Power leads and their plug pass from a motor's socket base into its body through a window of 28 x 12.5 mm with R5 corners. Both parts are aluminium and are screwed together metal to metal. The joint round the window must keep out water to IP67, with oil and coolant about. The base has a recess round the window, 1.2 mm deep and 36 x 21 mm at its floor, and the body's face is flat. 3,000 seals are needed a year.

With metal meeting metal, the recess alone sets the squeeze. A sheet of 1.5 mm in 1.2 mm of depth is pressed by 20 %, whoever tightens the screws.

NBR stands up to oil and coolant. A flat shape cut from sheet on a steel-rule die needs almost no tooling, where a moulded seal would need its own mould.

The outline is 35 x 20 mm with R4 corners. It leaves about 0.5 mm free on each side of the recess, into which the rubber can spread. The opening matches the window, so the plug does not catch on an edge. The band of rubber is then 3.5 mm wide at the ends and 3.75 mm along the sides, wide enough to lie flat and be placed by hand.

The part in build123d (millimetres):

```python
"""Base gasket."""

from build123d import *

WINDOW_W = 28
WINDOW_L = 12.5
WINDOW_R = 5
BASE_GASKET = (35, 20)
BASE_GASKET_R = 4
BASE_GASKET_T = 1.5


def window(plane):
    with BuildSketch(plane) as sketch:
        RectangleRounded(WINDOW_W, WINDOW_L, WINDOW_R)
    return sketch.sketch


with BuildPart() as gasket:
    with BuildSketch():
        RectangleRounded(*BASE_GASKET, BASE_GASKET_R)
    extrude(amount=BASE_GASKET_T)
    extrude(window(Plane.XY), BASE_GASKET_T, mode=Mode.SUBTRACT)

result = gasket.part
```
